A finger presses this button to unlock a drive tray's handle. Datum: the button's axis; y runs rearward from the tray's rail ends.

It slides in a bore that narrows from 8.95 × 8.35 mm at y −4.5 to 8.7 × 8.1 mm at y 7.45, where a wall ends its travel. It has to move 2.4 mm. A coil spring, 3.6 mm outside and 2.8 mm inside, pushes it forward from a seat at y 2.9, the end of a boss 4.4 mm across that stands on the end wall; fitted length 9.0 mm, force 2.8 to 4.7 N. Roof and floor of the bore have windows 3.2 mm wide from y 3.4 to 7.45, available for keeping the button in.

On its right side, 3.7 mm from the axis, it must drive the round end of a latch arm: 1.8 mm in diameter, 3 mm high, at y 3.0 when at rest. The button goes in from the front, after the spring, without tools. The latch arm follows, and enters from the right. A careless push may reach 50 N. We build 200,000 a year.

It is a hollow cap, 8.5 × 7.9 mm, moulded in PC-ABS V0 with 1.1 mm side walls. The rear edge stands 2.4 mm before the bore's end wall, so that edge sets the travel and takes a hard push.

Two arms, freed by slits, carry barbs 0.6 mm high. They bend inward as the button goes in and spring out into the windows, whose front edges then hold it against the spring. The arms are 8.5 mm long, which keeps their bending gentle.

A spigot inside the front wall centres the spring. A window in the right wall, 2.0 mm along the travel, takes the latch arm with 0.2 mm of play and moves it both ways.

The front has a sunk ring with a shallow dome for the fingertip. The mould parts at the rear edge, and steps forward to the barbs' crests and round the edges of the slits; elsewhere no parting line runs along the sliding sides. The window in the right wall needs a slide in the mould.

The part in CadQuery (millimetres):

```python
"""Button; x = 0 lies 27 mm to the right of its axis, midway between the tray's rails."""

import math

import cadquery as cq

LEAST_DRAFT = 0.6
PLAY = 0.2
FLANGE_FRONT = 9
STRIP_T = 0.15
BEZEL_BACK = FLANGE_FRONT - STRIP_T
WALL = 1.4
WALL_Y = BEZEL_BACK - WALL
BUTTON_X, BUTTON_W, BUTTON_H, BUTTON_WALL, BUTTON_TRAVEL = -27, 8.5, 7.9, 1.1, 2.4
BUTTON_FRONT, BUTTON_BACK = -7.5, WALL_Y - BUTTON_TRAVEL
RING_D, DOME_D, RING_DEPTH = 5.6, 4.4, 0.4
BARB_Y, BARB_W, BARB_H, ARM_ROOT_Y = 3.4, 2.8, 0.6, -3.5
SPIGOT_D = 2.4
SPIGOT_L = 1.5
COIL_Y = BUTTON_FRONT + WALL
PAWL_AT = (-15.6, 4.2)
PAWL_ARM_H = 3
KNUCKLE_AT, KNUCKLE_D = (-23.3, PAWL_AT[1] - BUTTON_TRAVEL / 2), 1.8


def across(y):
    """The plane at y, seen from the front; a positive extrusion comes forward."""
    return cq.Workplane("XZ", origin=(BUTTON_X, y, 0))


def along(x):
    """The plane at x, with y and z as its axes."""
    return cq.Workplane("YZ", origin=(x, 0, 0))


def button_body():
    profile = cq.Sketch().rect(BUTTON_W, BUTTON_H).vertices().fillet(0.5)
    return across(BUTTON_BACK).placeSketch(profile).extrude(BUTTON_BACK - BUTTON_FRONT, taper=LEAST_DRAFT)


inner_w, half_h = BUTTON_W - 2 * BUTTON_WALL, BUTTON_H / 2
part = button_body().faces("<Y").edges().fillet(0.25)
part = part.cut(
    across(BUTTON_BACK)
    .rect(inner_w, BUTTON_H - 2 * BUTTON_WALL)
    .extrude(BUTTON_BACK - COIL_Y, taper=LEAST_DRAFT)
)
part = part.union(
    cq.Workplane("ZX", origin=(BUTTON_X, COIL_Y, 0)).circle(SPIGOT_D / 2).extrude(SPIGOT_L, taper=5)
)

# Two snap arms, freed by slits, with barbs
slit_w = (inner_w - 2 * PLAY - BARB_W) / 2
part = part.cut(
    across(BUTTON_BACK)
    .rarray(BARB_W + slit_w, 1, 2, 1)
    .rect(slit_w, BUTTON_H + 1)
    .extrude(BUTTON_BACK - ARM_ROOT_Y, taper=LEAST_DRAFT)
)
for up in (1, -1):
    barb = [(BARB_Y, -PLAY), (BARB_Y, BARB_H), (BARB_Y + 0.4, BARB_H), (BUTTON_BACK, -PLAY)]
    part = part.union(
        along(BUTTON_X)
        .polyline([(y, up * (half_h + h)) for y, h in barb])
        .close()
        .extrude(BARB_W / 2, both=True)
    )

# Window for the pawl's knuckle
part = part.cut(
    along(BUTTON_X + BUTTON_W / 2)
    .center(KNUCKLE_AT[1], 0)
    .rect(KNUCKLE_D + PLAY, PAWL_ARM_H + 2 * PLAY)
    .extrude(-BUTTON_WALL - PLAY)
)

# A sunk dome for the finger tip
dome_rise = RING_DEPTH - 0.05
dome_r = ((DOME_D / 2) ** 2 + dome_rise**2) / (2 * dome_rise)
half_angle = math.asin(DOME_D / 2 / dome_r) / 2
part = part.cut(
    cq.Workplane("XY", origin=(BUTTON_X, BUTTON_FRONT, 0))
    .moveTo(0, 0.05)
    .threePointArc(
        (dome_r * math.sin(half_angle), 0.05 + dome_r * (1 - math.cos(half_angle))),
        (DOME_D / 2, RING_DEPTH),
    )
    .lineTo(RING_D / 2, 0)
    .lineTo(0, 0)
    .close()
    .revolve(360, (0, 0, 0), (0, 1, 0))
)

result = part
```
